This crossmember joins the two front caster heads of a hospital cart's welded steel chassis. Sizes run from the cart's centreline and the caster heads' common plane.

- Caster heads: upright steel tubes, 40 mm outside, 204 mm to each side. Their lower ends are level with the crossmember's underside.
- Two chassis tubes, 20 wide and 40 high, butt against its rear face 178 mm to each side. That face lies 15 mm behind the heads' plane.
- A battery box hangs from its underside by two M6 screws, 65 mm to each side. There is no access from inside.
- Worst load: one caster carries 500 N, up to 37 mm outside its head's axis, or is pushed back with 225 N at 108 mm below the member's middle.
- Indoors, wiped wet. 20 a year.

The neighbouring tubes are 40 mm high, so I take 30 × 40 × 2 box tube in S235, which welds to them flush. It is sawn to 380 mm, and a 40 mm hole saw copes both ends so that they sit round the caster heads.

The worst caster load bends the tube at the chassis tube's inner edge: 500 × (241 − 168) = 36.5 Nm. The section has 2,810 mm³, so the stress is about 13 MPa. The backward push twists it with 24 Nm, about 6 MPa in shear. That leaves ample room for knocks.

A 2 mm wall is too thin for an M6 thread, and nobody can reach a nut inside. Two 9 mm holes in the lower wall, 65 mm either side of the middle, therefore take rivet nuts. A 4 mm hole between them lets gas out during welding. The tube is powder-coated with the chassis.

CAD program (FreeCAD, mm):

```python
"""Front tube."""

import FreeCAD as App
import Part
from FreeCAD import Vector

TUBE_H = 40
TUBE_WALL = 2
TUBE_R = 3
CASTER_Y = 204
FRONT_W = 30
WELL_BOLT_Y = 65
HEAD_D = 40
Z = Vector(0, 0, 1)
SIDES = (-1, 1)


def oblong(w, h, r, start, end):
    """Bar along x with rounded long edges."""
    bar = Part.makeBox(end - start, w, h, Vector(start, -w / 2, -h / 2))
    return bar.makeFillet(r, [e for e in bar.Edges if e.BoundBox.XLength > 1])


def drill(shape, places, d, depth, down=-Z):
    """Holes that go down from the given places."""
    for place in places:
        shape = shape.cut(Part.makeCylinder(d / 2, depth, place, down))
    return shape


def box_tube(w, h, start, end):
    """Box tube along x."""
    outer = oblong(w, h, TUBE_R, start, end)
    inner = oblong(w - 2 * TUBE_WALL, h - 2 * TUBE_WALL, TUBE_R - TUBE_WALL, start, end)
    return outer.cut(inner)


FRONT_HALF = CASTER_Y - 14
VENT = 4
RIVET_NUT = {4: (6, 10), 6: (9, 15)}
COPES = [Vector(s * CASTER_Y, 0, TUBE_H / 2) for s in SIDES]
FRONT_VENTS = [Vector(0, 0, -TUBE_H / 2)]
WELL_NUTS = [Vector(s * WELL_BOLT_Y, 0, -TUBE_H / 2) for s in SIDES]

tube = box_tube(FRONT_W, TUBE_H, -FRONT_HALF, FRONT_HALF)
tube = drill(tube, COPES, HEAD_D, TUBE_H)
tube = drill(tube, FRONT_VENTS, VENT, TUBE_WALL, Z)
tube = drill(tube, WELL_NUTS, RIVET_NUT[6][0], TUBE_WALL, Z)

result = tube.removeSplitter()
Part.show(result)
```
